Each leg of a six-legged toy hangs from the frame on one of these links, 1,200,000 a year. From the hip pin as datum, the knee pin is parallel and 21 mm further out; both are 2 mm steel, greased, and held in cheeks 10.2 mm apart, and the link swings from 3 degrees above level to 16 below, 94 times a minute. The body's rim passes overhead, its underside 5.9 mm above the hip pin and 4 to 7 mm outward of it, and must stop a leg that a child forces up by about 10 degrees past the stroke; a held leg puts about 17 N along the link.

A plain two-hole link would do the walking; the forced leg asks for a stop as well. I use acetal because it runs well on greased steel pins without bushes.

The link is 9.8 mm wide, which leaves 0.2 mm a side between the cheeks and keeps the leg from twisting. It is 5 mm high, with rounded ends. The holes are 2.2 mm. Two windows leave 2.2 mm rails and a 2.2 mm cross bar, which avoids a thick block that would sink and cool slowly. The rails have 2 x 2.2 x 5 = 22 mm² of section, so 17 N is under 1 MPa.

On top of each rail stands a heel, 4.5 mm above the pin line and up to 7 mm from the hip. It meets the rim at about 13 degrees above level, 10 past the stroke.

The mould parts on the middle plane, with draft both ways, and one slide forms both pin holes.

The model, in CadQuery:

```python
"""Upper link. A flat link along x, with an eye at each end and two windows between them."""

import cadquery as cq

DRAFT = 1.0  # degrees, on the sides and windows; the pin holes are straight
UPPER_L = 21
LINK_W = 9.8
LINK_H = 5
RAIL_T = 2.2
HEEL = ((5.2, 2), (5.4, 4.5), (7, 4.5), (9.5, 2))  # x, z; meets the body's rim when the link is forced up to 13 degrees above level
PIN_RUN = 2.2


def front(y):
    """The plane at y, seen from the front: x to the right, z up."""
    return cq.Workplane("XZ", origin=(0, y, 0))


middle = cq.Workplane("XY", origin=(UPPER_L / 2, 0, 0))
window = (UPPER_L - LINK_H - RAIL_T) / 2
windows = (
    cq.Sketch()
    .rarray(window + RAIL_T, 1, 2, 1)
    .rect(window, LINK_W - 2 * RAIL_T)
    .reset()
    .vertices()
    .fillet(0.6)
)
profile = (
    front(0)
    .center(UPPER_L / 2, 0)
    .slot2D(UPPER_L + LINK_H, LINK_H)
    .pushPoints([(-UPPER_L / 2, 0), (UPPER_L / 2, 0)])
    .circle(PIN_RUN / 2)
    .extrude(LINK_W, both=True)
)

link = (
    middle.rect(UPPER_L + LINK_H + 1, LINK_W)
    .extrude(LINK_H / 2, taper=DRAFT)
    .cut(middle.placeSketch(windows).extrude(LINK_H / 2, taper=-DRAFT, combine=False))
    .mirror("XY", union=True)
    .intersect(profile)
)
for s in (1, -1):
    link = link.union(
        front(s * (LINK_W - RAIL_T) / 2)
        .polyline(HEEL)
        .close()
        .extrude(RAIL_T / 2 - 0.1, both=True)
    )

result = link
```
